- Joins the propeller of a toy plane to its drive shaft, and covers the opening in the nose. Other toys' rotors plug onto it too.
- Datum: the housing's nose face; forward is positive.
- Shaft: 1.2 mm steel, its tip at +4 mm, with straight knurls from +0.5 to +3.5 mm. A child taps the cap on.
- Housing: the nose face is 10.8 mm wide and 10 high. A 4 mm hole runs back to a step at -1.1 mm, which must limit the shaft's movement aft to 0.2 mm.
- Rotor hubs grip a 3 mm round peg. Their back face sits at +1.5 mm and their front at +6.7. A recess in the back, at least 5.4 mm across and 1.3 deep, surrounds the peg.
- Torque: up to 0.16 mN m, at stall. Running speed: 3,870 rpm. Pushing a hub on takes about 40 N.
- 500,000 pieces a year.

This small ABS moulding stacks four round steps on one axis, so the tool simply opens along it.

At the back, a hub of 3.4 mm enters the 4 mm hole and ends 0.2 mm before the step, which sets the float. The disc, 9.6 mm across and 1.2 thick, covers the nose opening. It stands 0.3 mm off the housing, so it still clears by 0.1 mm when the shaft moves aft.

A collar of 5 x 1.2 mm supports the peg's root inside the rotor's recess. The peg is 3 mm across and 4 long, with a rounded end to find the hub and a 0.3 mm root fillet against cracking.

The bore takes in 4.9 mm of shaft and grips 4.4 mm of it, between the lead-in and the shaft's chamfered tip. Its six flats are tight by 0.04 mm and centre the cap, and more than 0.8 mm of wall remains around it in the peg.

CAD program (OpenSCAD, mm):

```openscad
// Nose cap. z points forward from the disc's back face, which sits at +0.3 mm from the housing's nose face.

$fn = 96;
eps = 0.01;

WALL = 1.1;
SHAFT_PRESS = 0.04;  // of the gears and caps on the steel shafts
PEG_D = 3;
PEG_ROOT_R = 0.3;
SHAFT_D = 1.2;
SHAFT_Y = -4;
END_FLOAT = 0.2;
DISC_D = 9.6;
DISC_T = 1.2;
DISC_GAP = 0.3;
CAP_HUB_D = 3.4;
COLLAR_D = 5;
COLLAR_L = 1.2;
CAP_PEG_L = 4;
CAP_HUB_L = DISC_GAP + WALL - END_FLOAT;

DISC_R = 0.7;       // rounding of the disc's rim
PEG_TIP_R = 1.3;
HUB_CHAMFER = 0.3;


// Points of an arc about [x, y], from angle a to angle b.
function arc(x, y, r, a, b, steps = $fn / 4) =
    [for (i = [0:steps]) let (t = a + (b - a) * i / steps) [x + r * cos(t), y + r * sin(t)]];


// On a shaft all six flats bear, so that the piece runs true.
module shaft_hole(d, mouth, floor, lead = 0.2) {
    r = (d - SHAFT_PRESS) / 2;
    translate([0, 0, mouth]) {
        // the flats give like crush ribs, so the hub doesn't crack
        translate([0, 0, -eps])
            rotate([0, 0, 30])
                cylinder(r = r / cos(30), h = floor - mouth + eps, $fn = 6);
        // lead-in, at 45 degrees
        translate([0, 0, -eps])
            cylinder(r1 = r * 1.16 + lead + eps, r2 = r * 0.9, h = lead + r * 0.26 + eps);
    }
}


module nose_cap_bore() {
    shaft_hole(SHAFT_D, -CAP_HUB_L, -SHAFT_Y - DISC_GAP, lead = 0.3);
}


module cap_body() {
    collar_top = DISC_T + COLLAR_L;
    peg_top = collar_top + CAP_PEG_L;
    rotate_extrude()
        polygon(concat(
            // the chamfer leads the hub in past the housing's step, as the shaft is laid into the open half with its cap on
            [[0, -CAP_HUB_L],
             [CAP_HUB_D / 2 - HUB_CHAMFER, -CAP_HUB_L],
             [CAP_HUB_D / 2, -CAP_HUB_L + HUB_CHAMFER],
             [CAP_HUB_D / 2, 0]],
            // disc
            [[DISC_D / 2, 0]],
            arc(DISC_D / 2 - DISC_R, DISC_T - DISC_R, DISC_R, 0, 90),
            // collar
            [[COLLAR_D / 2, DISC_T], [COLLAR_D / 2, collar_top]],
            // peg
            arc(PEG_D / 2 + PEG_ROOT_R, collar_top + PEG_ROOT_R, PEG_ROOT_R, 270, 180),
            arc(PEG_D / 2 - PEG_TIP_R, peg_top - PEG_TIP_R, PEG_TIP_R, 0, 90),
            [[0, peg_top]]
        ));
}


difference() {
    cap_body();
    nose_cap_bore();
}
```
